- Function: the moving end stop of a hinge in a powered leg brace. It is fixed to a bearing hub and runs in an arc slot of the facing link.
- Datum: the hub flange's back, with z toward the facing link. The stud stands 29 mm from the hinge axis.
- Hub flange: 6 mm thick, with a 5.5 mm hole countersunk on its far side for an M5 screw.
- Facing link: face at z = 8; its slot is 9.5 mm wide and 6.5 mm deep.
- Nearby: an axle flange of 21 mm radius about the hinge axis, from z = 2.5 to 7.
- Load: 1,720 N sideways at the slot's end, centred at z = 11, when the wearer leans on the stop.
- Dry, indoor use.
- Two a year, one for each joint.

The side load bends the stud and tries to lever it off its seat, and both set its shape. The nose is 9 mm, to run in the 9.5 mm slot. It is 14 mm long overall, so it reaches 6 mm into the slot and clears the floor by 0.5.

The base is a 12 mm collar. Tipping about its edge, the load pulls the screw with 1,720 × 11 / 6 = 3.2 kN, well under an M5's proof load of about 8. The collar ends at z = 6.5, short of the link's face, and stays 2 mm from the axle's flange.

At the step the nose sees 1,720 × 4.5 / 65 mm³ = 119 MPa, with the thread's hole counted. 7075 yields at about 500. Every face is round about one axis, so it is turned, with a blind M5 thread from the base. A 0.5 mm chamfer leads the nose into the slot.

The part in CadQuery (millimetres):

```python
"""Stop stud. z = 0 on the back of the hub's flange; its nose runs in the arc slot of the inner link."""

import cadquery as cq

PITCH = {3: 0.5, 4: 0.7, 5: 0.8, 6: 1}
STUD_D = 9
STUD_L = 14
STUD_COLLAR_D = 12
STUD_COLLAR = 6.5
STUD_THREAD = 9.5
STUD_DRILL = 11
EDGE = 0.5  # lead-in chamfers


body = (
    cq.Workplane("XY")
    .circle(STUD_COLLAR_D / 2)
    .extrude(STUD_COLLAR)
    .faces(">Z")
    .workplane()
    .circle(STUD_D / 2)
    .extrude(STUD_L - STUD_COLLAR)
    .faces(">Z")
    .chamfer(EDGE)
)
stud = (
    body.faces("<Z")
    .workplane(origin=(0, 0, 0))
    .hole(5, STUD_THREAD)  # M5
    .faces("<Z")
    .workplane(origin=(0, 0, 0))
    .hole(5 - PITCH[5], STUD_DRILL)
)

result = stud
```
